When a delivery robot is lifted, its sprung wheel carriers drop until something stops them. This part is that stop, one on each of six guide rods.

- The rod is 12 mm in diameter.
- The part lies on a flat steel plate, or on a spacer 20 mm across.
- What lands on it is the flange of a bush, 20 mm across. In the normal ride position the flange is 18 mm above the plate and must be stopped after 14 mm of drop; over the spacer it is 7 mm above the seat and must be stopped after 3 mm.
- It carries about 30 N for as long as the robot is lifted, and should land without a clack.
- It must stay down on its seat when the carrier rises again.
- Indoors, dry. 12,000 a year.

Over the plate 14 of the 18 mm is travel, over the spacer 3 of the 7 mm; both leave room for a ring 4 mm thick. Natural rubber softens the landing. A flat ring can be cut from 4 mm sheet with a steel-rule die, which costs far less than a rubber mould.

The outside is 22 mm, 1 mm beyond the flange all round, so the flange always lands fully on rubber. Its face of about 200 mm² spreads 30 N to 0.15 MPa, low enough for the ring to be left loaded.

The bore is 11.6 mm on a 12 mm rod. That slight stretch grips the rod and holds the ring on its seat without glue, yet it can still be pushed on by hand.

CAD program (CadQuery, mm):

```python
"""Rebound ring."""

import cadquery as cq

CHASSIS_Z = 100
CHASSIS_T = 5
CHASSIS_TOP = CHASSIS_Z + CHASSIS_T
ROD_D = 12
DROOP = 14
CARRIER_Z = 124
BUSH_FLANGE = 20
BUSH_T = 1
REBOUND_D, REBOUND_BORE, REBOUND_T = BUSH_FLANGE + 2, ROD_D - 0.4, CARRIER_Z - BUSH_T - DROOP - CHASSIS_TOP
outside = REBOUND_D
bore = REBOUND_BORE
height = REBOUND_T

tube = cq.Workplane("XY").circle(outside / 2).circle(bore / 2).extrude(height)

result = tube
```
